One push button starts a household floor robot. It has to pass a finger's press down to a switch on a board, and let an indicator lamp below be seen. Heights are from the deck's top face, on the button's axis.

- Cover plate above: underside 2.5, top 5. Its opening is a rounded square 23.5 across, corner radius 6.75. Each side is an arc bowed out 1.44 from its theoretical corners.
- Deck hole on the axis: Ø3.7 at its narrowest, 5.5 below datum.
- Switch top: 10.4 below datum. It closes after 0.5 mm, ends at 1.0 mm and returns the button with about 2 N.
- A hard press must not bottom the switch.
- Lamp shines up through a 4 mm hole, 4 to the side and 5 behind the axis.
- The button must stay in when the robot is turned over.
- 100,000 a year.

The lamp decides the material: polycarbonate, tinted so that it glows through but hides what lies below. It is injection moulded, with the gate on the hidden flange.

The cap is 23 mm across, leaving 0.25 all round in the opening, and stands 0.3 above the cover with a 1 mm edge radius. A flange 1.5 wider on every side traps it under the cover with 0.5 of lift.

The flange's foot rests 0.7 above the deck. A press therefore closes the switch at 0.5, and the flange lands on the deck at 0.7, before the switch ends at 1.0. A heavy thumb loads the deck instead of the switch.

A stem, 3 mm at its tip, reaches down through the deck hole and stands on the switch. The cap is hollowed to a 2 mm top and walls of about 1.6, which keeps its own sections even and lets light through. A solid stem would spoil this: it would be 3.3 thick where it meets the 2 mm top, and would leave a sink mark in the middle of the visible face. The stem is therefore a cross of two ribs, 1.2 thick at the root, which is 0.6 of the top, and 0.9 at the tip. The ribs' ends keep to the round of a 3 mm post. That leaves 0.3 all round in the deck hole, more than the cap's 0.25 in the cover, so the stem doesn't rub when the cap shifts sideways. A press at the cap's edge can still make it touch: the flange has 1.2 of play in height over its 26 of width, and that tilt moves the stem 0.37 at the hole's narrowest, 8 below the cover.

CAD program (OpenSCAD, mm):

```openscad
// Button. Origin on its axis at floor level; the deck's top face is at z = 76.

$fn = 96;
eps = 0.01;

WALL = 2.5;
DRAFT = 1.0;
FINE_DRAFT = 0.6;
DECK = 76;
HEIGHT = 81;
UNDER_TOP = HEIGHT - WALL;
BUTTON_SIZE = 23;
BUTTON_CORNER = 6.5;
BUTTON_BULGE = 0.6;
BUTTON_STROKE = 0.7;
BUTTON_LIFT = 0.5;
BUTTON_FOOT = DECK + BUTTON_STROKE;
PCB = 1.6;
BOARD_Z = 59;
TACT_HIGH = 5;
STEM_TIP = BOARD_Z + PCB + TACT_HIGH;
STEM_RIB = 1.2;  // at the root, 0.6 of the top's thickness

function lean(height, draft = DRAFT) = height * tan(draft);

// A rounded square with gently bowed sides, drawn in by the inset.
module button_plan(grow, inset = 0) {
    half = BUTTON_SIZE / 2 + grow;
    rise = 2.4 * BUTTON_BULGE;
    corner = half - rise;
    bow = (corner * corner + rise * rise) / (2 * rise);  // radius of the sides
    round = BUTTON_CORNER + grow;
    offset(r = round - inset)
        intersection_for(turn = [0:90:270])
            rotate(turn)
                translate([half - bow, 0])
                    circle(bow - round, $fn = 360);
}

// The button's plan at height base, drawn up to tip and narrowing by the draft; the radius rounds the edges at its tip.
// It reaches eps below base.
module prism(grow, base, tip, radius = 0) {
    steps = radius > 0 ? $fn / 4 : 1;
    centre = lean(tip - radius - base) + radius / cos(DRAFT);
    arc = [for (i = [(radius > 0 ? 0 : 1):steps])
        let (a = DRAFT + (90 - DRAFT) * i / steps)
        [centre - radius * cos(a), tip - radius + radius * sin(a)]];
    hull()
        for (p = concat([[0, base]], arc))
            translate([0, 0, p[1] - eps])
                linear_extrude(eps)
                    button_plan(grow, p[0]);
}

module stem() {
    high = HEIGHT - 1 - STEM_TIP;
    // Four notches make the stem a cross of two ribs, so that it leaves no sink mark in the top
    pitch = 2 + STEM_RIB - 2 * lean(HEIGHT - 1.7 - STEM_TIP, FINE_DRAFT);
    difference() {
        translate([0, 0, STEM_TIP])
            cylinder(h = high, r1 = 3 / 2, r2 = 3 / 2 + lean(high, FINE_DRAFT));
        for (x = [-pitch / 2, pitch / 2], y = [-pitch / 2, pitch / 2])
            translate([x, y, STEM_TIP - eps])
                linear_extrude(high + 2 * eps, scale = 1 - lean(high + 2 * eps, FINE_DRAFT))
                    square(2, center = true);
    }
}

union() {
    difference() {
        union() {
            prism(0, UNDER_TOP - BUTTON_LIFT, HEIGHT + 0.3, 1);
            prism(1.5, BUTTON_FOOT + eps, UNDER_TOP - BUTTON_LIFT);
        }
        prism(-1.6, BUTTON_FOOT, HEIGHT - 1.7);
    }
    stem();
}
```
